Four short upright tubes carry a robot tool under a flat adapter plate, and each needs a top on which the plate can seat. The tubes measure 60 x 30 mm outside, with 2 mm walls and 4 mm corners, and stand 165 mm apart lengthwise and 180 mm apart crosswise. From the centre of each tube, M6 screws come down through the plate at 18 mm to either side along its length; at two of the four tubes a 6 mm dowel in the centre also places the plate. Each top carries up to about 1 kN, pulling or pushing, at every pick, and all four must lie in one plane after the frame is welded. The yearly need is 80.

One plane across four welded tubes can only be cut after welding, so the cap must have metal to spare. It is laser-cut from S235 thicker than needed, welded on, and then all four are faced, tapped and reamed in one holding.

The finished cap is 60 x 30 x 6 mm with 4 mm corners, flush with the tube. Six millimetres give the two M6 threads one diameter of engagement; each carries about 500 N. The threads go right through, as the tube below is hollow and has room for the screws' tips.

Every cap has the central 6 mm hole, with a 0.5 mm lead-in, although only two receive a dowel. This keeps all four alike. The top is masked when the frame is powder coated, because paint would spoil the seat.

CAD program (CadQuery, mm):

```python
"""Riser cap. All four are faced, tapped and reamed in one holding, after welding."""

import cadquery as cq

BOTH = (-1, 1)
RISER_WALL = 2
LEAD_IN = 0.5
RISER_L, RISER_W, RISER_CAP, RISER_SCREW = 60, 30, 6, 18
PIN_D = 6
RISER_CAP_TAPS = [(s * RISER_SCREW, 0, 6) for s in BOTH]

cap = (
    cq.Workplane("XY")
    .box(RISER_L, RISER_W, RISER_CAP, centered=(True, True, False))
    .edges("|Z")
    .fillet(2 * RISER_WALL)
)
for x, y, d in RISER_CAP_TAPS:
    cap = cap.faces(">Z").workplane(origin=(x, y, RISER_CAP)).hole(d)
cap = (
    cap.faces(">Z")
    .workplane(origin=(0, 0, RISER_CAP))
    .cskHole(PIN_D, PIN_D + 2 * LEAD_IN, 90)
)

result = cap
```
